Fixed axle for a robot's hub motor wheel, 800 a year. Datum: z outward from the tyre's middle.

- Upright: z −74.5 to −54.5, a 15 mm hole with flats 13 apart. Behind it an M15 × 1 nut, 5 thick, tightened to 25 N m.
- Seal sleeve: 17 bore, −54.5 to −33.
- Inner bearing 6003: −33 to −23, clamped by that nut through the sleeve.
- Stator carrier: 22 bore, −6 to 10, with a 6 × 6 × 14 key and a 22 mm circlip outside it.
- Outer bearing 6003: 14 to 24, over a 0.8 mm wave washer. It must slide off by hand.
- Encoder head: 16 across, on the outer end, with an 8.94 mm neck 6 deep.

Motor leads of 4.5 and 3.5 mm start between inner bearing and stator and leave at the inner end, where silicone and a bend guard close the last 15 mm of the bore. The encoder's 2 mm lead runs from its head through the axle to the same space between inner bearing and stator. The wheel brings 270 N at z 0, the motor 12 N m. Outdoor use, wet.

All diameters share one axis, so the axle is turned from 420 stainless, which stands the wet. Slots, keyway and flats are milled afterwards.

Sizes step down both ways from a 26 mm collar. The inner bearing stops on its 22 mm shoulder, low enough to miss the outer ring. An undercut clears the bearing's corner. That journal is 17.005 mm for a tight fit; the outer one is 16.99, so its bearing slides.

Both leads need 8 mm side by side, hence the 9 mm bore. They enter by a 10 × 15 mm slot through the collar, where the metal is thickest, and leave over a mouth rounded by 1 mm. At z −22, where the slot's end meets the bore, they turn over an edge that would chafe them if it were sharp. The encoder's lead turns over a like edge at the slot's other end, z −7. Both edges are rounded by 0.5 mm. For that the slot is 1 mm wider than the bore, which gives each edge the form of a closed rim; at equal widths they would run out to nothing at the bore's sides.

The weakest section is the flatted shank at the upright. There 270 N × 54.5 mm gives about 52 MPa, and the nut's 8.3 kN adds about 80. A short cone beyond the flats leads bearing and sleeve up from 15 to 17 mm.

The part in CadQuery (millimetres):

```python
"""Axle. Fixed and hollow, with M15 x 1 on its flatted shank; the key lies toward +x, and the leads enter by a slot right through"""

import math
import cadquery as cq

LEAD = 0.5  # lead-in chamfers
WHEEL_OUT = 64.5  # middle of the upright to the middle of the tyre
UPRIGHT_T = 20
BEARING = (17, 35, 10)  # 6003, sealed, with C3 play for its tight seats
JOURNAL_D, SLIDING_D = BEARING[0] + 0.005, BEARING[0] - 0.01  # k5 inside; g6 outside, so that the outer bearing draws off by hand
WAVE_WASHER = (17.2, 22, 0.8)  # presses the sliding ring outward with 100 N
OUTER_BEARING, INNER_BEARING = 14, -33
SLEEVE_PLAY = 0.05
RELIEF = (2, 0.3)  # undercut at the axle's collar: wide, deep
CARRIER_HUB = (-6, 10)
SHANK_D = 15
SHANK_FLATS = 13
SHANK_PLAY = 0.03
SHANK_FREE, SHANK_CONE = 1.5, 2  # the shank and its flats run on past the upright, to a cone that leads bearing and sleeve on
AXLE_NUT = (25, 21, 5, 4, 2)  # KM2: outside, face, thickness, slots wide and deep
SEAT_D, AXLE_BORE, AXLE_MOUTH_R = 22, 9, 1
AXLE_COLLAR_D = 26
LEAD_SLOT = (10, 15, -14.5)  # wide, long, middle; wider than the bore, which so has a closed rim at each end of the slot
SLOT_RIM_R = 0.5  # on those two rims, over which the leads turn
KEY = (6, 14, 3.5, 2.8)  # DIN 6885: wide, long, deep in the shaft, deep in the hub
SEAT_FLOOR = OUTER_BEARING + BEARING[2]
AXLE_END = SEAT_FLOOR + 0.5
UPRIGHT_FACE = UPRIGHT_T / 2 - WHEEL_OUT
AXLE_START = UPRIGHT_FACE - UPRIGHT_T - AXLE_NUT[2] - 1


def groove_in(d, groove, start, width):
    return [(d / 2, start), (groove / 2, start), (groove / 2, start + width), (d / 2, start + width)]


SEAT_CLIP = (21, 1.2, 4.2, 2.8)  # DIN 471: groove, thickness, lug, back
SHANK_R, SEAT_R, JOURNAL_R, SLIDING_R = (SHANK_D - SHANK_PLAY) / 2, (SEAT_D - 0.02) / 2, JOURNAL_D / 2, SLIDING_D / 2
SHANK_END, COLLAR_Z, WASHER_Z = UPRIGHT_FACE + SHANK_FREE, INNER_BEARING + BEARING[2], OUTER_BEARING - WAVE_WASHER[2]
SLEEVE_SEAT_R = (BEARING[0] - SLEEVE_PLAY) / 2
SEAT_GROOVE = groove_in(2 * SEAT_R, SEAT_CLIP[0], CARRIER_HUB[1], SEAT_CLIP[1] + 0.1)
COLLAR_RELIEF = groove_in(JOURNAL_D, BEARING[0] - 2 * RELIEF[1], COLLAR_Z - RELIEF[0], RELIEF[0])
AXLE_INNER = [(SHANK_R - LEAD, AXLE_START), (SHANK_R, AXLE_START + LEAD), (SHANK_R, SHANK_END), (SLEEVE_SEAT_R, SHANK_END + SHANK_CONE),
              (SLEEVE_SEAT_R, INNER_BEARING - LEAD), (JOURNAL_R, INNER_BEARING)]
AXLE_COLLAR = [(SEAT_D / 2, COLLAR_Z), (SEAT_D / 2, COLLAR_Z + 1), (AXLE_COLLAR_D / 2, COLLAR_Z + 3)]
AXLE_OUTER = [(AXLE_COLLAR_D / 2, CARRIER_HUB[0]), (SEAT_R, CARRIER_HUB[0]), *SEAT_GROOVE, (SEAT_R, WASHER_Z - LEAD),
              (SEAT_R - LEAD, WASHER_Z), (SLIDING_R, WASHER_Z), (SLIDING_R, AXLE_END - LEAD), (BEARING[0] / 2 - LEAD, AXLE_END)]
KEY_Z, FLAT_Y = sum(CARRIER_HUB) / 2, (SHANK_FLATS - 2 * SHANK_PLAY) / 2

axle = (
    cq.Workplane("XZ")
    .polyline([(AXLE_BORE / 2, AXLE_START), *AXLE_INNER, *COLLAR_RELIEF[:3], *AXLE_COLLAR, *AXLE_OUTER, (AXLE_BORE / 2, AXLE_END)])
    .close()
    .revolve(360, (0, 0, 0), (0, 1, 0))
    .faces("<Z")
    .edges(cq.selectors.RadiusNthSelector(0))
    .fillet(AXLE_MOUTH_R)
)

for start, z, wide, long in ((-AXLE_COLLAR_D / 2, LEAD_SLOT[2], *LEAD_SLOT[:2]), (SEAT_D / 2 - KEY[2], KEY_Z, *KEY[:2])):
    axle = axle.cut(cq.Workplane("YZ", origin=(start, 0, z)).slot2D(long, wide, 90).extrude(AXLE_COLLAR_D))

axle = axle.cut(
    cq.Workplane("XY", origin=(0, 0, AXLE_START))
    .pushPoints([(0, s * (FLAT_Y + SHANK_R)) for s in (1, -1)])
    .box(SHANK_D, 2 * SHANK_R, SHANK_END - AXLE_START, centered=(True, True, False))
)


def on_slot_rim(edge):
    p = edge.positionAt(0.5)
    return math.hypot(p.x, p.y) < AXLE_BORE / 2 + 0.01 and abs(p.z - LEAD_SLOT[2]) < LEAD_SLOT[1] / 2 + 0.01


result = axle.edges().filter(on_slot_rim).fillet(SLOT_RIM_R)
```
